Inside a drone's radar box, four pillars carry the metal deck, with everything on it, from the mounting points above the lid. Two hundred a year.

Datum: the deck's top face. The deck is 3 mm thick and has a slot of 13 x 8.3 mm for each pillar; a 15 mm washer and an M5 x 12 screw come up from below. At 73 mm a cap with a seat 12.2 mm across and 2 deep sits over the pillar's end. An M4 screw comes down through the cap and reaches 7.5 mm into the pillar. It is tightened from outside, when the box is closed and nobody can hold the pillar.

In a hard landing each pillar takes 133 N, at worst sideways at its top.

Since nobody can hold the pillar while the top screw is turned, the deck has to. The foot is a tenon with two flats 8 mm apart, in the 8.3 mm slot, so it turns only a little before it stops. The tenon is 2.5 mm long in a 3 mm deck: the washer then pulls on the deck and not on the tenon, and the shoulder is drawn down hard.

I turn it from 18 mm 6061 bar, down to 12 mm to fit the cap's 12.2 seat, leave a collar at the shoulder, and mill the flats afterwards. It stands 73 mm above the shoulder. With 133 N sideways at the top, and the M5 hole taken off the section, it bends just above the collar at 133 × 69 / 165 mm³ = 56 MPa.

The foot is tapped M5 and the top M4, both 13 deep, so the M5 x 12 holds in about 10 mm and neither screw bottoms. A plain 12 mm shoulder would rest on two strips beside the slot, each under 2 mm wide. Pushed along the slot, the pillar would stand on one half of each strip, 11 mm² in all, on average 1.66 mm from the screw's axis, measured along the slot. That is 133 × 73 / 1.66 = 5,850 N, or 530 MPa, and 6061-T6 yields at about 275. So the foot has a collar 18 mm across and 4 mm thick on the deck. The collar bears all round the slot, where the same push adds only 133 × 73 / 404 mm³ = 24 MPa. I would still test this joint sideways first.

The model, in CadQuery:

```python
"""Radar pillar. Its shoulder stands on the deck, z = 0."""

import math
import cadquery as cq


def tan(degrees):
    return math.tan(math.radians(degrees))


PITCH = {3: 0.5, 4: 0.7, 5: 0.8, 6: 1}
TAP_DRILL = {3: 2.5, 4: 3.3, 5: 4.2}
RUN_OUT, DRILL_ANGLE = 3, 140  # pitches drilled past a blind thread; the drills' point
LEAD_IN = 0.5
PILLAR_L = 73
PILLAR_D = 12
PILLAR_THREAD = 13
PILLAR_TENON = (8, 2.5)
PILLAR_COLLAR = (18, 4)  # bears on the deck all round the slot


def tapped(size, depth):
    """A blind thread, with the tap drill's run-out and point."""
    drilled, r = depth + RUN_OUT * PITCH[size], TAP_DRILL[size] / 2
    return (
        cq.Workplane("XZ")
        .polyline([
            (0, 0),
            (size / 2, 0),
            (size / 2, depth),
            (r, depth),
            (r, drilled),
            (0, drilled + r / tan(DRILL_ANGLE / 2)),
        ])
        .close()
        .revolve(360, (0, 0), (0, 1))
    )


flats, tenon = PILLAR_TENON
collar_d, collar_h = PILLAR_COLLAR

pillar = (
    cq.Workplane("XY", origin=(0, 0, -tenon))
    .circle(PILLAR_D / 2)
    .extrude(PILLAR_L + tenon)
    .edges("%CIRCLE")
    .chamfer(LEAD_IN)
)
pillar = pillar.cut(
    cq.Workplane("XY")
    .rarray(1, flats + PILLAR_D, 1, 2)
    .rect(PILLAR_D, PILLAR_D)
    .extrude(-tenon)
)
pillar = pillar.union(cq.Workplane("XY").circle(collar_d / 2).extrude(collar_h))
pillar = pillar.cut(tapped(5, PILLAR_THREAD).translate((0, 0, -tenon)))
pillar = pillar.cut(
    tapped(4, PILLAR_THREAD)
    .rotate((0, 0, 0), (1, 0, 0), 180)
    .translate((0, 0, PILLAR_L))
)

result = pillar
```
